We need the forward cross-tie of a small crawler's chassis. It joins two upright side plates whose inner faces are 168 mm apart, and holds up the front edge of the belly plate.

Datum: middle of the span, on the belly plate's seat. Each side plate has two countersunk holes for M4 x 16 screws, 6 mm above the datum and 6.5 mm ahead of and behind it; the plates are 6 mm thick. The belly plate is screwed on from below by M3 x 10 screws at the middle and 60 mm to either side, with 6.2 mm of each screw reaching past the seat. A plastic liner begins 12.3 mm above the seat at both ends, and comes down behind the bar from 12.8 mm behind the datum.

When the crawler turns on the spot, its wheels push the plates together or apart with up to 90 N, at the floor, 54 mm below the seat. Damp, dirty surroundings. 20 a year.

The load is small. From the floor to the bar's middle 90 N has a lever of 60 mm: 5.4 N m, which bends the 25 x 12 mm section with 9 MPa. The direct push or pull adds 0.3 MPa. 6061-T6 bears about 240 MPa before it yields. The threads set the size instead.

Height is 12 mm. The M3 holes from below are drilled 8.5 mm deep and end in a point at about 9.3 mm, so they stay blind and let no water through. The M4 holes in the ends then lie at mid-height. The 25 mm width leaves about 4 mm of metal outside each M4 thread. Two screws per end also stop the bar from turning.

I use round-edged flat bar in 6061, sawn to 168 mm, drilled and tapped in a jig, then anodised against damp. Stock of this section needs no milling; only the sawn length has to be held, since it sets the distance between the plates.

CAD program (build123d, mm):

```python
"""Front bar.

The brief's datum lies at (-66, 0, 54). Ahead is -x and up is +z.
The holes of two bulkheads further aft are listed too; only those that start on this bar are drilled.
"""

import math
from dataclasses import dataclass, replace
from build123d import *

CUT = Mode.SUBTRACT
LEFT, RIGHT = SIDES = (-1, 1)
UP = (0, 0, 1)
DOWN = (0, 0, -1)
FORE = (-1, 0, 0)
SUNK = "ISO10642"
CAP = "ISO4762"
BUTTON = "ISO7380"
TAPPING = "TAPPING"
PITCH = {2: 0.4, 3: 0.5, 4: 0.7, 5: 0.8}
CLEARANCE = {2: 2.4, 2.2: 2.5, 2.9: 3.4, 3: 3.4, 4: 4.5, 5: 5.5}
SINK = 2.24  # countersunk head over thread diameter, ISO 10642
PRESS = 0.02  # holes for pressed pins are reamed so much under size


class Via(tuple):
    """A point of an outline that an arc runs through, between its two neighbours."""


@dataclass(frozen=True)
class Bore:
    """A hole from a point on a face. A blind one ends in the drill's point."""
    at: tuple
    along: tuple
    d: float
    depth: float
    blind: bool = False
    ream: bool = False
    sink: float = 0
    tap: float = 0
    pitch: float = 0
    tap_depth: float = 0


def onward(at, along, distance):
    return tuple(a + b * distance for a, b in zip(at, along))


def across(side):
    return (0, side, 0)


def threaded(at, along, m, tap_depth, depth=None, pitch=None):
    """A tapped hole: through, unless it is drilled to a depth of its own."""
    pitch = pitch or PITCH[m]
    return Bore(at, along, round(m - pitch, 1), depth or tap_depth, bool(depth), tap=m, pitch=pitch, tap_depth=tap_depth)


@dataclass(frozen=True)
class Screws:
    """Like screws: each head's seat and direction, and the thickness that they clamp."""
    standard: str
    m: float
    length: float
    grip: float
    heads: list

    @property
    def bought(self):
        return f"{self.standard} {'' if self.standard == TAPPING else 'M'}{self.m}x{self.length}"

    def on(self, side):
        return replace(self, heads=[(at, way) for at, way in self.heads if at[1] * side > 0])

    def places(self, deeper=0):
        return [Plane(onward(at, way, deeper), z_dir=-Vector(way)).location for at, way in self.heads]

    def clear(self, depth=None):
        sink = round(SINK * self.m, 2) if self.standard == SUNK else 0
        return [Bore(at, way, CLEARANCE[self.m], depth or self.grip, sink=sink) for at, way in self.heads]

    def wells(self, d, depth):
        return [Bore(onward(at, way, -depth), way, d, depth) for at, way in self.heads]

    def tapped(self, through=None):
        full = math.ceil(2 * (self.length - self.grip + 1.5 * PITCH[self.m])) / 2
        deep = None if through else full + math.ceil(5 * PITCH[self.m]) / 2
        return [threaded(onward(at, way, self.grip), way, self.m, through or full, deep) for at, way in self.heads]

    def pilots(self):
        """Holes in plastic, for the screw's own thread or for a heat-set insert."""
        d = round(0.78 * self.m, 1) if self.standard == TAPPING else self.m + 1
        return [Bore(onward(at, way, self.grip), way, d, max(self.length - self.grip, 4) + 1.5) for at, way in self.heads]


def from_sides(half, spots):
    """Heads at each (x, z) on the left and then on the right, pointing inward."""
    return [((x, s * half, z), across(-s)) for s in SIDES for x, z in spots]


def facing(way, spots):
    return [(at, way) for at in spots]


AXLE_Z = 90
FLANK_IN = 84
PLATE_T = 6
PLATE_LOW = 54
PLATE_HIGH = 124.8
PLATE_OUT = FLANK_IN + PLATE_T
SHEET_T = 3
GASKET_GAP = 0.8
FOAM_GAP = 2
DECK_LOW, BELLY_TOP = PLATE_HIGH + FOAM_GAP, PLATE_LOW - GASKET_GAP
DECK_TOP, BELLY_LOW = DECK_LOW + SHEET_T, BELLY_TOP - SHEET_T
BULKHEADS, BULKHEAD_T = (70, 176), 8
BAY_FRONT, BAY_REAR = BULKHEADS[0] - BULKHEAD_T / 2, BULKHEADS[1] + BULKHEAD_T / 2
BAR_X, BAR_W, BAR_H, BAR_ROUND = -66, 25, 12, 2
TANK_HALF = 48
TANK_Z = (62, 120)
TANK_BACK = 199
AIR_FEED = (14, 80)
AIR_SWITCH = (-14, 74)
EXHAUST = (60, 88)
BREATHER = (-60, 88)
BRAKE_AT, BRAKE_T = (-48, 69), 5  # the braking resistor's screw in the front bulkhead
FRAME_SCREWS = Screws(SUNK, 4, 16, PLATE_T, from_sides(PLATE_OUT, [(x, z) for x in BULKHEADS for z in (68, 114)] + [(BAR_X + u * 6.5, PLATE_LOW + BAR_H / 2) for u in SIDES]))
FRAME_DOWELS = from_sides(PLATE_OUT, [(x, AXLE_Z) for x in BULKHEADS])
BELLY_SCREWS = Screws(SUNK, 3, 10, SHEET_T + GASKET_GAP, facing(UP, [(x, s * (FLANK_IN + PLATE_T / 2), BELLY_LOW) for s in SIDES for x in (-15, 35, 100)] + [(x, y, BELLY_LOW) for x in (BAR_X, *BULKHEADS) for y in (-76 if x > 0 else -60, 0, 76 if x > 0 else 60)]))
DECK_SCREWS = Screws(SUNK, 3, 10, SHEET_T + FOAM_GAP, facing(DOWN, [(x, y, DECK_TOP) for x, row in zip(BULKHEADS, ((-68, 0, 68), (-68, -40, 40, 68))) for y in row]))
COVER_SCREWS = Screws(CAP, 4, 12, 5, facing(FORE, [(BAY_REAR + 5, s * 60, 100) for s in SIDES]))
TANK_SCREWS = Screws(SUNK, 4, 25, TANK_BACK - BAY_REAR, facing(FORE, [(TANK_BACK, s * (TANK_HALF - 5.5), z) for s in SIDES for z in (TANK_Z[0] + 5.5, TANK_Z[1] - 5.5)]))
BRAKE_SCREW = Screws(BUTTON, 3, 10, BRAKE_T, facing(FORE, [(BAY_FRONT + BULKHEAD_T + BRAKE_T, *BRAKE_AT)]))
GUIDE_SCREWS = Screws(CAP, 5, 16, BULKHEAD_T, facing(FORE, [(BAY_FRONT + BULKHEAD_T, s * 9, 72) for s in SIDES]))


def square_to(axis, at):
    """The sketch plane across an axis. Its coordinates are (y, z), (x, z) or (x, y)."""
    return {"X": Plane.YZ.offset(at), "Y": Plane.XZ.offset(-at), "Z": Plane.XY.offset(at)}[axis]


def outline(points):
    """A closed sketch through corners (u, v), rounded corners (u, v, radius) and arcs."""
    count = len(points)
    with BuildSketch(mode=Mode.PRIVATE) as sketch:
        with BuildLine():
            for k, point in enumerate(points):
                after = points[(k + 1) % count]
                if isinstance(point, Via):
                    ThreePointArc(points[k - 1][:2], tuple(point), after[:2])
                elif not isinstance(after, Via):
                    Line(point[:2], after[:2])
        make_face()
        for point in points:
            if len(point) == 3:
                fillet(sketch.vertices().sort_by_distance((*point[:2], 0))[0], point[2])
    return sketch.sketch


def oblong(u0, u1, v0, v1, r=0):
    return [(u, v, r) if r else (u, v) for u, v in ((u0, v0), (u1, v0), (u1, v1), (u0, v1))]


def push(axis, start, end, sketch, mode):
    extrude(square_to(axis, start) * sketch, end - start, dir=getattr(Axis, axis).direction, mode=mode)


def prism(axis, start, end, points, mode=Mode.ADD):
    push(axis, start, end, outline(points), mode)


def drill(holes):
    cutters = []
    for hole in holes:
        r = hole.d / 2
        mouth = [(r, 0)]
        if hole.sink:
            mouth = [(hole.sink / 2, 0), (r, hole.sink / 2 - r)]
        if hole.tap:
            mouth = [(hole.tap / 2, 0), (hole.tap / 2, hole.tap_depth)] + [(r, hole.tap_depth)] * hole.blind
        end = [(r, hole.depth)] * (hole.blind or not hole.tap) + [(0, hole.depth + hole.blind * 0.6 * r)]
        if hole.blind and hole.ream:  # the drill goes ahead of the reamer
            end[1:] = [(r - 0.1, hole.depth), (r - 0.1, hole.depth + 0.5), (0, hole.depth + 0.5 + 0.6 * (r - 0.1))]
        section = Face(Wire.make_polygon([(u, 0, v) for u, v in [(0, 0), *mouth, *end]]))
        cutters.append(Plane(hole.at, z_dir=hole.along) * Solid.revolve(section, 360, Axis.Z))
    if cutters:
        add(cutters, mode=CUT)


def within(holes, x0, x1, half=FLANK_IN):
    """Those holes that start on a crossmember between x0 and x1."""
    return [h for h in holes if x0 < h.at[0] < x1 and abs(h.at[1]) <= half]


def crossmember_holes(x, width):
    holes = FRAME_SCREWS.tapped() + BELLY_SCREWS.tapped() + DECK_SCREWS.tapped() + [Bore(onward(at, way, PLATE_T), way, 4 - PRESS, 8, blind=True, ream=True) for at, way in FRAME_DOWELS]
    holes += GUIDE_SCREWS.clear() + [hole for screws in (COVER_SCREWS, TANK_SCREWS, BRAKE_SCREW) for hole in screws.tapped(BULKHEAD_T)]
    holes += [threaded((BAY_REAR, *spot), FORE, 5, BULKHEAD_T) for spot in (AIR_FEED, AIR_SWITCH, EXHAUST, BREATHER)]
    return within(holes, x - width, x + width)


with BuildPart() as bar:
    prism("Y", -FLANK_IN, FLANK_IN, oblong(BAR_X - BAR_W / 2, BAR_X + BAR_W / 2, PLATE_LOW, PLATE_LOW + BAR_H, BAR_ROUND))
    drill(crossmember_holes(BAR_X, BAR_W))

result = bar.part
```
